A toy robot's hand is a small shell with curled fingers and one moving thumb. Needed here is its back half, 200,000 a year. Datum: wrist plane on the hand's axis, X toward the thumb; sizes in mm.

- Forearm: 9.2 bore from the wrist plane inward, with an inner shoulder 3 in. The hand must turn in it, stay in, and offer something that meets stops 6.9 or more from the axis. A rubber pad in the forearm, on the palm's side, 4.3 in and with its face 6.1 from the axis, brakes the hand.
- Thumb: 5.8 wide with pegs 2.6 diameter and 1.5 long, on an axis across the hand at X 7.6, 12 from the wrist. Its root is a blunt polygon, 2.1 from the axis on its flat and 2.4 at its corners, and is braked by a rubber pad, 4 × 2 × 2.5.
- Coloured cover plate on the back: pegs 2.4 diameter, 8 and 21.4 from the wrist.
- Palm half: flat seam to 26.8, then turning 14.5 into the palm by 29.8. Its 2.3 × 8 tapping screw comes through at X −1.5, 17 from the wrist.
- The hand carries 10 g and is gripped and dropped by children.

The load is tiny, so looks and small joints set the shape. I mould the fingers in one with the hand, parted by 0.7 mm grooves, because separate fingers would add fragile pivots. The seam follows the curl, which leaves the whole outer face of the fingers on this half.

- Wrist: half of a hollow 9 mm neck with a 13 mm flange, which the forearm traps. A tab 4.4 mm wide reaches 8.1 mm from the axis and meets the stops. The forearm's pad lies opposite the tab and presses the flange by 0.4 mm, mostly on the palm's half.
- Thumb: half bores of 2.8 mm for the pegs, 0.6 mm longer than the pegs at each end, so a gate mark on a peg end does not rub. A boxed pocket holds the pad, which presses the thumb's root by 0.3 mm on its flat and up to 0.6 mm at its corners.
- Plate: two 2.55 mm holes leave room for cement.
- Palm: a boss with a pilot hole takes the screw, and one rim pin keeps the seam flush.

ABS, injection moulded with walls of about 1.6 mm, cements well and takes the tapping screw. The finger ends, the knuckles and the mound over the thumb's outer peg are solid, though, up to 3.3, 4 and 3.2 mm thick, and can sink where it shows. Before the mould is cut, the hollow should go out to 29.6 from the wrist below the finger joints, and into each knuckle from the seam as a 4 mm half bore to X ±12; that leaves 2.7 mm at most in both. This is still 1.7 times the wall, so the gate belongs inside the finger ends, from where both are packed best. In the mound, two pockets 3 mm deep from the seam should reach X 11.5 beside the peg's bore, 8.3 to 9.8 and 14.2 to 15.7 from the wrist; that leaves 2.3 mm outside them.

CAD program (FreeCAD, mm):

```python
"""Hand back right."""

import math
import FreeCAD as App
import Part
from FreeCAD import Vector

LIMB_WALL = 1.5
DRAFT, PIN_DRAFT = (math.tan(math.radians(a)) for a in (1.2, 1))
FAR = 45  # beyond the outside of every shell
SCREW_L = 8
PILOT_D = 1.8
BOSS_D, SPIGOT_D, SPIGOT_H, SEAT_H = 4.6, 4, 1, 2.6
PILOT_L = SCREW_L + 0.6  # from under the head to the floor of its pilot hole
DOWEL_D, DOWEL_H, DOWEL_BOSS_D = 1.8, 2.2, 3  # rim pins keep each seam flush; the bosses under a pin
PLAY = 0.2
GLUE_GAP = 0.15
PAD, PAD_SQUEEZE, PAD_GRIP = (4, 2, 2.5), 0.4, 0.3  # the rubber pads that brake wrist and thumb
PEG_D = 2.4
HAND_DOWELS = [(-8.9, 8)]
WRIST_D, WRIST_FLANGE_D, WRIST_FLANGE, WRIST_TAB = 9, 13, (-5.4, -3.2), (2.2, 8.1)
HAND_BEND, HAND_TIP = (26.8, 0), (29.8, -14.5)
HAND_BACK = [(0.2, 8.5, 7, 0, 4, 4), (5, 11.3, 8.4, 0, 3.3, 3.3), (13, 12.4, 8.4, 0, 2.8, 2.8), (23.5, 12.4, 8.4, 0, 2.5, 2.5), (HAND_BEND[0], 12.2, 6.8, 0, 2, 2.3),
             (HAND_TIP[0], 11.9, 2.5, HAND_TIP[1], 1.5, 3), (32.3, 11.5, -10.5, -13.5, 1.2, 1.5)]
BACK_ROOM = [(1.9, 7.5, 5.6, -1, 3.2, 3.2), (5.5, 9.7, 6.8, -1, 2.6, 2.6), (13, 10.7, 6.8, -1, 2.2, 2.2), (23.3, 10.7, 6.7, -1, 2, 2), (27.6, 10.5, 3, -8, 1.5, 2), (28.6, 10.3, -4, -9, 1, 2)]
KNUCKLE_Y, KNUCKLE = 23, [(0, 11.5), (3.7, 11.5), (3.5, 13.2), (2.4, 13.4), (2, 14.2), (0, 14.7)]
FINGER_PITCH, HAND_SCREW = 5.9, (-1.5, 17, 0)
FINGER_JOINT = [(30.9, 0), (31, -6.5), (34, -7), (34, 0)]
THENAR = [(10.6, 6), (12.3, 5.5), (13.8, 9), (13.8, 15), (12.6, 17.5), (10.6, 17)]
THUMB_AT, THUMB_W, THUMB_PEG, THUMB_STEM = (7.6, 12), 5.8, (2.6, 1.5), (-18, 2.1)  # pivot, width, peg, the stem's angle and half thickness
GATE_ROOM = 0.6  # beyond the end of each peg, so that the gate's vestige turns clear of the hand
THUMB_PAD = (*THUMB_AT, THUMB_STEM[1] - PAD_SQUEEZE + 0.1)
THUMB_WAY = (-4.6, 8.6)  # the palm's window, from the pivot
HAND_PLATE_PEGS = [(0, 8), (0, 21.4)]


def turn(point, angle):
    c, s = math.cos(math.radians(angle)), math.sin(math.radians(angle))
    return (point[0] * c - point[1] * s, point[0] * s + point[1] * c)


def rect(x0, x1, y0, y1):
    return [(x0, y0), (x1, y0), (x1, y1), (x0, y1)]


def grown(outline, by):
    """The outline with each side moved outward."""
    n = len(outline)
    way = math.copysign(1, sum(outline[i - 1][0] * outline[i][1] - outline[i][0] * outline[i - 1][1] for i in range(n)))
    normals = [Vector(b[1] - a[1], a[0] - b[0], 0).normalize() * way for a, b in zip(outline, [*outline[1:], outline[0]])]
    moves = [(normals[i - 1] + normals[i]) * (by / (1 + normals[i - 1].dot(normals[i]))) for i in range(n)]
    return [(x + m.x, y + m.y) for (x, y), m in zip(outline, moves)]


def polygon(points):
    points = [Vector(*p) for p in points]
    return Part.Face(Part.makePolygon([*points, points[0]]))


def polyhedron(*rings):
    polygons = [rings[0], rings[-1], *([a[i - 1], a[i], b[i], b[i - 1]] for a, b in zip(rings, rings[1:]) for i in range(len(a)))]
    return Part.Solid(Part.Shell([polygon(p) for p in polygons]))


def block(outline, root, tip, draft=DRAFT):
    """A drafted prism along Z that has this outline at its tip."""
    return polyhedron([(*p, tip) for p in outline], [(*p, root) for p in grown(outline, draft * abs(root - tip))])


def across(profile, x0, x1):
    """A prism along X of a profile in (y, z)."""
    return polygon([(x0, *p) for p in profile]).extrude(Vector(x1 - x0, 0, 0))


def peg(at, d, root, tip, draft=PIN_DRAFT):
    """A drafted round along Z that has this diameter at its tip."""
    length, base, way = abs(root - tip), Vector(at[0], at[1], tip), Vector(0, 0, root - tip)
    if draft:
        return Part.makeCone(d / 2, d / 2 + draft * length, length, base, way)
    return Part.makeCylinder(d / 2, length, base, way)


def bar(start, end, d):
    way = Vector(*end) - Vector(*start)
    return Part.makeCylinder(d / 2, way.Length, Vector(*start), way)


def turned(profile, at=(0, 0), heading=90, angle=180):
    """A profile of (radius, length) revolved about a line in the parting face: the half above it, or all round."""
    section = polygon([(*(a + b for a, b in zip(at, turn((length, r), heading))), 0) for r, length in profile])
    return section.revolve(Vector(*at, 0), Vector(*turn((1, 0), heading), 0), angle)


def spun(profile, at=(0, 0)):
    """A profile of (radius, z) revolved about Z."""
    return polygon([(at[0] + r, at[1], z) for r, z in profile]).revolve(Vector(*at, 0), Vector(0, 0, 1), 360)


def plate(outline, top, bevel=(0.7, 1)):
    """An armour plate that stands on the parting: a flat top, and a bevel (wide, deep) round it."""
    wide, deep = bevel
    edge = top - deep
    return polyhedron([(*p, top) for p in grown(outline, -wide)], [(*p, edge) for p in outline], [(*p, 0) for p in grown(outline, DRAFT * edge)])


def section(points, y, shear):
    """A half section across Y at y: a smooth arch inside the points (x, 0, z)."""
    degree = 2
    poles = [Vector(p.x, y + shear * (p.z - points[0].z), p.z) for p in points]
    knots = list(range(len(poles) - degree + 1))
    mults = [degree + 1] + [1] * (len(knots) - 2) + [degree + 1]
    arch = Part.BSplineCurve()
    arch.buildFromPolesMultsKnots(poles, mults, knots, False, degree)
    return arch


def lofted(arches):
    """The solid under a loft of arches, shut by flat ends and a flat parting face."""
    skin = Part.makeLoft([Part.Wire([a.toShape()]) for a in arches], False, True)
    ends = [Part.Face(Part.Wire([a.toShape(), Part.makeLine(a.EndPoint, a.StartPoint)])) for a in (arches[0], arches[-1])]
    base = [polygon([a.StartPoint, a.EndPoint, b.EndPoint, b.StartPoint]) for a, b in zip(arches, arches[1:])]
    return Part.Solid(Part.Shell([*skin.Faces, *ends, *base]))


def hand_body(rows, radius=1.5):
    """Half of a faceted body through rows (y, half width, top, parting, chamfer across and deep), with rounded creases."""
    arches = []
    for k, (y, w, top, base, a, d) in enumerate(rows):
        side = [(w, base), (w - DRAFT * (top - d - base), top - d), (w - a - DRAFT * (top - base), top)]
        corners = [Vector(-x, 0, z) for x, z in side] + [Vector(x, 0, z) for x, z in reversed(side)]
        points = [corners[0]]
        for before, corner, after in zip(corners, corners[1:], corners[2:]):
            ease = [corner + (p - corner) * min(radius / (p - corner).Length, 0.3) for p in (before, after)]
            points += [ease[0], corner, ease[1]]
        arches.append(section([*points, corners[-1]], y, DRAFT * ((k == 0) - (k == len(rows) - 1))))
    return lofted(arches)


def post(at, face):
    """A screw boss, cored down to the wall that it stands on."""
    return peg(at, BOSS_D, FAR, face).cut(peg(at, 1.1, face - 1, face + 16))


def screw_hole(screw):
    z = screw[2]
    depth = PILOT_L - SEAT_H
    r, lean = PILOT_D / 2, PIN_DRAFT * depth / 2
    return spun([(0, z - 2), (1.2, z - 2), (1.2, z - SPIGOT_H), (r + lean, z - 0.6), (r - lean, z + depth), (0, z + depth)], screw[:2])


def dowel(at):
    """A rim pin."""
    r, tip = DOWEL_D / 2, -DOWEL_H
    return spun([(0, 0.5), (r, 0.5), (r, tip + 0.4), (r - 0.35, tip), (0, tip)], at)


def pad_cradle(pad):
    """The box on a shell's wall, cored down to it, that holds a friction pad (x, y, its rubbing face)."""
    x, y, face = pad
    return block(rect(x - 3.2, x + 3.2, y - 2.2, y + 2.2), FAR, face + 1, PIN_DRAFT).cut(block(rect(x - 1, x + 1, y - 0.6, y + 0.6), face, face + 12, PIN_DRAFT))


def pad_pocket(pad):
    (x, y, face), (a, b) = pad, (side - PAD_GRIP for side in PAD[:2])
    return Part.makeBox(a, b, PAD[2], Vector(x - a / 2, y - b / 2, face))


def thumb_pocket():
    (x, y), half = THUMB_AT, THUMB_W / 2 + 0.12
    return block(rect(x - half, x + half, y + THUMB_WAY[0], y + THUMB_WAY[1] - 0.1), -1, 3.3, PIN_DRAFT)


def hand_bores():
    (x, y), (d, length) = THUMB_AT, THUMB_PEG
    reach = THUMB_W / 2 + length + GATE_ROOM
    return [bar((0, WRIST_FLANGE[0] - 1, 0), (0, 2.5, 0), WRIST_D - 2 * LIMB_WALL), bar((x - reach, y, 0), (x + reach, y, 0), d + PLAY)]


def hand_half():
    (low, high), (x, y), r = WRIST_FLANGE, THUMB_AT, WRIST_FLANGE_D / 2
    half = hand_body(HAND_BACK)
    half = half.fuse(turned([(0, low), (r, low + 0.1), (r, high - 0.05), (WRIST_D / 2, high), (WRIST_D / 2, 1), (0, 1)]))
    half = half.fuse([turned(KNUCKLE, (0, KNUCKLE_Y), heading) for heading in (0, 180)])
    half = half.fuse(plate(THENAR, 4.5, bevel=(0.9, 2.5)))
    half = half.fuse(block(rect(-WRIST_TAB[0], WRIST_TAB[0], low + 0.2, high - 0.2), 0, WRIST_TAB[1], PIN_DRAFT)).removeSplitter()

    skin = [(row[0] - 0.4, row[2] - 0.2) for row in HAND_BACK[-3:]]
    groove = [(skin[0][0], 9), *skin, (skin[-1][0] + 0.05, -16), (35, -16), (35, 9)]
    half = half.cut([across(groove, k * FINGER_PITCH - 0.35, k * FINGER_PITCH + 0.35) for k in (-1, 0, 1)])
    half = half.cut([across(joint, -14, 14) for joint in ([(24.4, 9), (24.6, 7.3), (25.5, 6.9), (25.8, 9)], FINGER_JOINT)])

    inside = [post(HAND_SCREW, HAND_SCREW[2]), block(rect(x - THUMB_W / 2 - 1.7, x - THUMB_W / 2 - 0.2, y - 3, y + 3), FAR / 4, -2, PIN_DRAFT),
              block(rect(x + THUMB_W / 2 + 0.2, 14, y - 3, y + 3), FAR / 4, -2, PIN_DRAFT), *(peg(at, DOWEL_BOSS_D, FAR, -1) for at in HAND_DOWELS),
              pad_cradle(THUMB_PAD)]
    half = half.cut(hand_body(BACK_ROOM).cut(inside))
    half = half.cut(thumb_pocket())
    half = half.cut([*hand_bores(), pad_pocket(THUMB_PAD), *(peg(at, PEG_D + GLUE_GAP, FAR, 5, 0) for at in HAND_PLATE_PEGS)])

    half = half.fuse(peg(HAND_SCREW, SPIGOT_D, HAND_SCREW[2] + 0.5, HAND_SCREW[2] - SPIGOT_H, 0))
    half = half.cut(screw_hole(HAND_SCREW))
    half = half.fuse([dowel(at) for at in HAND_DOWELS])
    return half.removeSplitter()


part = hand_half()

result = part.mirror(Vector(0, 0, 0), Vector(0, 0, 1))
Part.show(result)
```
